We need the front cross member of a wafer robot's wheeled cart; robot and cart weigh 92 kg together. Measure from the middle of its rear face: x across, y forward, z up from the floor.

- Two steel side tubes, 60 wide, meet the rear face at x = ±170, from z = 70 to 100.
- A 3 mm end cap closes each side, with its outer face at x = ±200.
- Underneath, at z = 70, sit two 56 mm square castor pads at (±170, 53) and a 206 x 70 foot bar centred at y = 50. A 3 mm floor sheet laps 8 mm under the rear edge.
- M10 foot studs screw through the foot bar, whose threads carry the load, and rise through the member at (±88, 50). Their lock nuts and washers seat at z = 100.

Stay within y = 110, below the guard's front edge. On an uneven floor two diagonal supports may carry everything: 92 x 9.81 / 2 = 451 N each, at castors or feet. The cart is wiped with alcohol. We build 300 a year, one member each.

Castors, feet and side tubes all meet this member, so it needs flat faces above, below and behind. A 100 x 30 x 4 box tube in S235 gives them with one saw cut at each end, and it welds directly to the other steel parts. At 300 a year no special section is worth making.

The 30 height brings it flush with the side tubes. The 100 width lets the 70 mm foot bar and the castor pads sit between the 5 mm corner radii of the underside. I cut it 394 long, so the two 3 mm caps bring the deck to 400.

Two 11 mm holes pass through both walls at ±88, leaving 0.5 round each M10 stud. The nuts then lock on the top wall.

The worst bending comes from the feet, 82 inboard of the side tubes' centres: 451 N x 82 mm = 37 N m. At the drilled section, about 8,300 mm³, that is 4.5 MPa, so strength doesn't set the wall.

Bare S235 would rust, so the member is painted with the rest of the cart after welding, in a two-pack polyurethane that stands wiping with alcohol.

The part in CadQuery (millimetres):

```python
"""Front tube. The origin is the tube's middle, at y = 50 and z = 85 in the brief."""

import cadquery as cq

DECK_W = 400
DECK_H = 30
CROSS_TUBE_W = 100
DECK_WALL = 4
CART_SHEET = 3
FOOT_X = 88


def box_tube(length, w, h, wall):
    outer = cq.Workplane("XY").box(length, w, h).edges("|X").fillet(wall + 1)
    inner = cq.Workplane("XY").box(length, w - 2 * wall, h - 2 * wall).edges("|X").fillet(1)
    return outer.cut(inner)


tube = (
    box_tube(DECK_W - 2 * CART_SHEET, CROSS_TUBE_W, DECK_H, DECK_WALL)
    .faces(">Z")
    .workplane(origin=(0, 0, 0))
    .rarray(2 * FOOT_X, 1, 2, 1)
    .hole(2 * 5.5)
)

result = tube
```
